- Middle section of a hobby servo's case: keeps gear grease off the electronics and locates motor, gears and sensor. 50,000 a year.
- Datum: centre of the servo's base; x toward the lead, z up, mm.
- Covers meet it at z 10.5 and 28.5, outline 40.2 x 20. Four 2 mm screws pass at (±17.7, ±7.6). Top cover's dowels, 3 x 1.6, enter at (±17.7, 7.6).
- Motor 17 x 20 at x -10, face at z 24.8, nose 5, M1.6 holes at y ±5.5, one 1.8 vent at x -15.5 for a peg that lets it in one way round only. Its 3.5 pinion ends at z 28.5.
- Pin seat 4.5 at x -1, flange on z 26.4; 15.7 wheel above it, z 26.9 to 27.9.
- 2 mm pin at x -10 from z 31; its gear rests at 33.4, with a 7.8 hollow round the support.
- Bearing 9 x 3 at x 10, underside z 23.3, 115 N radial.
- Sensor at x 10, face z 16, bush 6, one screw 9 away at 145°. A 5.4 drive key turns above it, z 17.7 to 22.9.
- Board's upper face z 4.4, notches at (6.5, ±7.8).
- Grommet at the +x end, held down at z 9.3.

Everything here hangs on axes that must stay true to each other, so one moulding carries them all. Glass-filled nylon is stiff and light, and takes pressed-in seats.

A 1.6 mm deck at z 24.8 to 26.4 divides the case. The motor hangs from it, centred by its nose. A cup below the deck holds the bearing, and a tube and arm run on down to the sensor.

The pin above the motor needs a support that leaves the pinion open to its wheel. A 7.1 mm half-round tower does this, cut off at x -8.9, with a 4.4 mm boss on its roof. The nose bore below is wider than the boss, so a plain core pin forms the roof from underneath and no slide is needed.

One dowel socket is round and the other a slot, so moulding error in their spacing can't jam the cover. Two posts reach down to key the board. A 0.9 mm lip inside the upper seam holds the grease back.

The model, in CadQuery:

```python
"""Middle case."""

from math import cos, radians, sin, sqrt, tan
import cadquery as cq

CASE_L, CASE_W, CASE_R = 40.2, 20.0, 1.3
LOW_SEAM = 10.5
TOP_SEAM = 28.5
DRAFT = 0.6
RIB_T = 1.2
WALL, GEAR_WALL, INSIDE_R, LEAD_IN = 1.2, 1.0, 0.3, 0.3
DECK_TOP, DECK_T = 26.4, 1.6  # the gear deck is sunk below the seam, which gives the last mesh its width
DECK_UNDER = DECK_TOP - DECK_T
LAP_T, LAP_H, LIP_T, LIP_H, LIP_PLAY = 0.6, 0.5, 0.7, 0.9, 0.1
SCREW_X = 17.7
SCREW_Y = 7.6
SCREW_CLEAR_D = 2.3
SCREW_PILOT_D = 1.6
COLUMN_R = 2.1
DOWEL_D, DOWEL_L, DOWEL_GRIP, DOWEL_SLOT_L = 3.0, 1.6, 0.02, 3.2
POST_X, POST_Y, POST_T, POST_TOOTH_Y, POST_END_Y = 6.5, 6.2, 1.4, 7.55, 8.6
OUTPUT_X, MIDDLE_X, MOTOR_X = 10.0, -1.0, -10.0
EDGE = 0.15  # chamfer of the bores' mouths, and taper of the peg and the hood's bore
WHEEL_GAP = 0.6
HUB = 0.1  # each pinion stands this far out of its wheel, and takes the thrust
FIRST_FACE = 1.0
HAT_HOLLOW_H = 5.0
PIN_D = 2.0
TOWER_BORE = 1.98
SEAT_GRIP = 0.03
DECK_SEAT_D = 4.5
SEAT_FLANGE_T = 0.4
TOWER_D, TOWER_END_X, TOWER_ROOF_Z, TOWER_ROOF_T, TOWER_BOSS_D, OUTER_PIN_Z = 7.1, -8.9, 28.9, 1.8, 4.4, 31.0
FIRST_PINION_Z = DECK_TOP + SEAT_FLANGE_T
FIRST_WHEEL_Z = FIRST_PINION_Z + HUB
HAT_WHEEL_Z = FIRST_WHEEL_Z + FIRST_FACE + WHEEL_GAP
HAT_PINION_Z = HAT_WHEEL_Z + HAT_HOLLOW_H - HUB
LOWER_BEARING_OUTSIDE, LOWER_BEARING_Z = 9.0, 23.3
BEARING_GRIP = 0.06
END_PLAY = 0.1
LOWER_RELIEF_D = 7.8
RELIEF_H = 0.3
MOTOR_D = 17.0
MOTOR_NOSE_D = 5.0
NOSE_GRIP = 0.02
MOTOR_PLAY = 0.3
MOTOR_HOLE_R = 5.5
PEG_D = 1.4
PEG_H = 1.0
MOTOR_SCREW_CLEAR_D = 1.9
POT_BUSH_D = 6.0
POT_EAR_R = 9.0
POT_EAR_ANGLE = 145
POT_BOSS_D = 4.2
POT_Z = 16.0
PILOT_PLAY = 0.1
BOARD_T = 1.0
BOARD_Z = 4.4
GROMMET_Z, NOTCH_LEAN = 7.9, 3
GROMMET_NECK = (5.2, 3.2)
NECK_SQUEEZE = 0.4
NOTCH_FLOOR, NOTCH_ROOF = (GROMMET_Z + k * (GROMMET_NECK[1] - NECK_SQUEEZE) / 2 for k in (-1, 1))
DOWELS = [(k * SCREW_X, SCREW_Y) for k in (1, -1)]
POT_SCREW_AT = (OUTPUT_X + POT_EAR_R * cos(radians(POT_EAR_ANGLE)), POT_EAR_R * sin(radians(POT_EAR_ANGLE)))
MOTOR_SCREWS = [(MOTOR_X, k * MOTOR_HOLE_R) for k in (-1, 1)]


def level(z):
    return cq.Workplane("XY", origin=(0, 0, z))


def lean(height):
    """What the draft takes off over that height."""
    return height * tan(radians(DRAFT))


def cone(x, y, z, bottom_r, top_r, height):
    """An upright cone that stands on the point (x, y, z)."""
    return cq.Solid.makeCone(bottom_r, top_r, height, cq.Vector(x, y, z))


def hollow_plan(z, inset, column_r, corner_r):
    """The case's outline at the height `z`, set in by `inset`, less the four screw columns."""
    x, y = CASE_L / 2 - inset, CASE_W / 2 - inset
    u, v = SCREW_X - column_r, SCREW_Y - column_r
    points = [(x, -v), (x, v), (u, v), (u, y), (-u, y), (-u, v),
              (-x, v), (-x, -v), (-u, -v), (-u, -y), (u, -y), (u, -v)]
    plan = cq.Wire.makePolygon([cq.Vector(px, py, z) for px, py in points], close=True)
    if corner_r:
        plan = plan.fillet2D(corner_r, [p for p in plan.Vertices() if abs(p.X) > SCREW_X or abs(p.Y) > SCREW_Y])
    return plan.fillet2D(column_r, [p for p in plan.Vertices() if abs(p.X) < SCREW_X and abs(p.Y) < SCREW_Y])


def drafted_hollow(inset, column_r, start, end, corner_r=0.0):
    """A hollow between the screw columns from the height `start` to the height `end`, which narrows by the draft."""
    off = lean(abs(end - start))
    return cq.Solid.makeLoft([
        hollow_plan(start, inset, column_r, corner_r),
        hollow_plan(end, inset + off, column_r + off, corner_r - off if corner_r else 0.0),
    ])


def pot_seat_plan(z, inset=0.0):
    """Outline of the potentiometer's seat: the bush's collar, the ear's rib and the screw's boss."""
    collar_r, boss_r, half_rib = POT_BUSH_D / 2 + WALL - inset, POT_BOSS_D / 2 - inset, RIB_T / 2 - inset
    rib_start = sqrt(collar_r**2 - half_rib**2)
    rib_end = POT_EAR_R - sqrt(boss_r**2 - half_rib**2)
    along = (cos(radians(POT_EAR_ANGLE)), sin(radians(POT_EAR_ANGLE)), 0)
    return (
        cq.Workplane(cq.Plane(origin=(OUTPUT_X, 0, z), xDir=along, normal=(0, 0, 1)))
        .moveTo(rib_start, half_rib)
        .threePointArc((-collar_r, 0), (rib_start, -half_rib))
        .lineTo(rib_end, -half_rib)
        .threePointArc((POT_EAR_R + boss_r, 0), (rib_end, half_rib))
        .close()
        .val()
    )


def motor_room():
    """The hollow of the middle case, with what hangs from the deck: the bearing's cup, the potentiometer's seat and the motor's peg."""
    bore_r, depth = (MOTOR_D + MOTOR_PLAY) / 2, DECK_UNDER - LOW_SEAM
    cup_r, cup_h = LOWER_BEARING_OUTSIDE / 2 + WALL, DECK_UNDER - (LOWER_BEARING_Z - RELIEF_H - WALL)
    pot_seat = cq.Solid.makeLoft([pot_seat_plan(DECK_UNDER), pot_seat_plan(POT_Z, lean(DECK_UNDER - POT_Z))])
    return (
        cq.Workplane(obj=drafted_hollow(WALL, COLUMN_R, LOW_SEAM, DECK_UNDER, INSIDE_R + 0.3))
        .faces(">Z").edges().fillet(INSIDE_R)
        .union(cone(MOTOR_X, 0, LOW_SEAM, bore_r + lean(depth) - 0.02, bore_r - 0.02, depth))
        .cut(cone(MOTOR_X - MOTOR_HOLE_R, 0, DECK_UNDER - PEG_H, PEG_D / 2 - EDGE, PEG_D / 2, PEG_H))
        .cut(cone(OUTPUT_X, 0, DECK_UNDER - cup_h, cup_r - lean(cup_h), cup_r, cup_h))
        .cut(pot_seat)
    )


def board_post():
    """A rib of the side wall, which runs on past the rim to a shoulder on the board and a tooth in its notch."""
    tip_z = BOARD_Z - BOARD_T + 2 * END_PLAY
    inner_y, wall_y = POST_Y + lean(DECK_UNDER - BOARD_Z), CASE_W / 2 - LAP_T - END_PLAY
    half_tip, end_y = POST_T / 2 - lean(DECK_UNDER - tip_z), POST_END_Y - lean(LOW_SEAM - tip_z)
    side = (
        cq.Workplane("YZ", origin=(POST_X, 0, 0))
        .polyline([(POST_Y, DECK_UNDER), (inner_y, BOARD_Z), (POST_TOOTH_Y, BOARD_Z), (POST_TOOTH_Y, tip_z + LEAD_IN), (POST_TOOTH_Y + LEAD_IN, tip_z),
                   (end_y, tip_z), (POST_END_Y, LOW_SEAM + LAP_H), (wall_y, LOW_SEAM + LAP_H), (wall_y, DECK_UNDER)])
        .close()
        .extrude(POST_T, both=True)
    )
    front = (
        cq.Workplane("XZ")
        .polyline([(POST_X - POST_T / 2, DECK_UNDER), (POST_X - half_tip, tip_z), (POST_X + half_tip, tip_z), (POST_X + POST_T / 2, DECK_UNDER)])
        .close()
        .extrude(CASE_W, both=True)
    )
    return side.intersect(front)


top_inset = GEAR_WALL + LIP_PLAY
nose_r, seat_r = (MOTOR_NOSE_D - NOSE_GRIP) / 2, (LOWER_BEARING_OUTSIDE - BEARING_GRIP) / 2
bush_r, socket_d, socket_h = (POT_BUSH_D + PILOT_PLAY) / 2, DOWEL_D - DOWEL_GRIP, DOWEL_L + LEAD_IN

outline = cq.Sketch().rect(CASE_L, CASE_W).vertices().fillet(CASE_R).reset()
case = level(LOW_SEAM).placeSketch(outline).extrude(TOP_SEAM - LOW_SEAM, taper=DRAFT)
case = case.cut(motor_room())

# Rebate for the bottom cover, the tab that shuts the grommet's notch, and the board's posts
rebate = (
    level(LOW_SEAM)
    .rect(CASE_L - 2 * LAP_T, CASE_W - 2 * LAP_T)
    .extrude(LAP_H)
    .edges("|Z").fillet(CASE_R - LAP_T)
)
notch_side = [(GROMMET_NECK[0] / 2 - LIP_PLAY + (z - NOTCH_FLOOR) * tan(radians(NOTCH_LEAN)), z) for z in (NOTCH_ROOF, LOW_SEAM + LAP_H)]
tab = (
    cq.Workplane("YZ", origin=(CASE_L / 2 - LIP_PLAY, 0, 0))
    .polyline(notch_side + [(-y, z) for y, z in notch_side[::-1]])
    .close()
    .extrude(-(WALL - 2 * LIP_PLAY))
)
post = board_post()
case = case.cut(rebate).union(tab).union(post).union(post.mirror("XZ"))

# Lip that keeps the grease in, the well of the gear deck, and the dowels' sockets
lip_x, lip_y = (size / 2 - top_inset - LIP_T / 2 for size in (CASE_L, CASE_W))
lip_column_r = COLUMN_R + 0.4
long_lips = level(TOP_SEAM).pushPoints([(0, lip_y), (0, -lip_y)]).rect(2 * (SCREW_X - lip_column_r), LIP_T).extrude(LIP_H)
short_lips = level(TOP_SEAM).pushPoints([(lip_x, 0), (-lip_x, 0)]).rect(LIP_T, 2 * (SCREW_Y - lip_column_r)).extrude(LIP_H)
case = (
    case.union(long_lips)
    .union(short_lips)
    .cut(drafted_hollow(top_inset + LIP_T, lip_column_r, TOP_SEAM, DECK_TOP))
    .cut(level(TOP_SEAM).pushPoints(DOWELS[:1]).circle(socket_d / 2).extrude(-socket_h))
    .cut(level(TOP_SEAM).pushPoints(DOWELS[1:]).slot2D(DOWEL_SLOT_L, socket_d).extrude(-socket_h))
)

# Hood over the motor pinion, which carries the outer pin
tower_half = sqrt((TOWER_D / 2) ** 2 - (TOWER_END_X - MOTOR_X) ** 2)
hood = (
    level(DECK_TOP)
    .moveTo(TOWER_END_X, tower_half)
    .threePointArc((MOTOR_X - TOWER_D / 2, 0), (TOWER_END_X, -tower_half))
    .close()
    .extrude(TOWER_ROOF_Z + TOWER_ROOF_T - DECK_TOP, taper=DRAFT)
)
boss_h = HAT_PINION_Z - TOWER_ROOF_Z
case = (
    case.union(hood)
    .union(cone(MOTOR_X, 0, TOWER_ROOF_Z, TOWER_BOSS_D / 2, TOWER_BOSS_D / 2 - lean(boss_h), boss_h))
    .cut(level(DECK_UNDER).pushPoints([(MOTOR_X, 0)]).circle(nose_r).extrude(DECK_T))
    .cut(cone(MOTOR_X, 0, DECK_UNDER, nose_r + EDGE, nose_r, EDGE))
    .cut(cone(MOTOR_X, 0, DECK_TOP, nose_r, nose_r - EDGE, TOWER_ROOF_Z - DECK_TOP))
    .copyWorkplane(level(HAT_PINION_Z))
    .pushPoints([(MOTOR_X, 0)])
    .cskHole(TOWER_BORE, PIN_D + 2 * EDGE, 60, depth=HAT_PINION_Z - OUTER_PIN_Z)
    .cut(level(DECK_TOP).pushPoints([(MIDDLE_X, 0)]).circle((DECK_SEAT_D - SEAT_GRIP) / 2).extrude(-DECK_T))
)

# Seat of the lower bearing, in the plane of the deck, and the bore for the drive key and the potentiometer's bush
case = (
    case.cut(level(DECK_TOP).pushPoints([(OUTPUT_X, 0)]).circle(seat_r).extrude(LOWER_BEARING_Z - DECK_TOP))
    .cut(cone(OUTPUT_X, 0, DECK_TOP - LEAD_IN, seat_r, seat_r + EDGE, LEAD_IN))
    .cut(level(LOWER_BEARING_Z).pushPoints([(OUTPUT_X, 0)]).circle(LOWER_RELIEF_D / 2).extrude(-RELIEF_H))
    .cut(cone(OUTPUT_X, 0, POT_Z, bush_r, bush_r - lean(LOWER_BEARING_Z - POT_Z), LOWER_BEARING_Z - POT_Z))
)

# Screw holes
case = case.cut(cone(*POT_SCREW_AT, POT_Z, SCREW_PILOT_D / 2, SCREW_PILOT_D / 2 - lean(DECK_UNDER - POT_Z), DECK_UNDER - POT_Z))
case = case.cut(level(DECK_UNDER).pushPoints(MOTOR_SCREWS).circle(MOTOR_SCREW_CLEAR_D / 2).extrude(DECK_T))
for x in (-SCREW_X, SCREW_X):
    for y in (-SCREW_Y, SCREW_Y):
        case = case.cut(cone(x, y, LOW_SEAM, SCREW_CLEAR_D / 2 + 0.12, SCREW_CLEAR_D / 2 - 0.05, TOP_SEAM - LOW_SEAM))

result = case
```
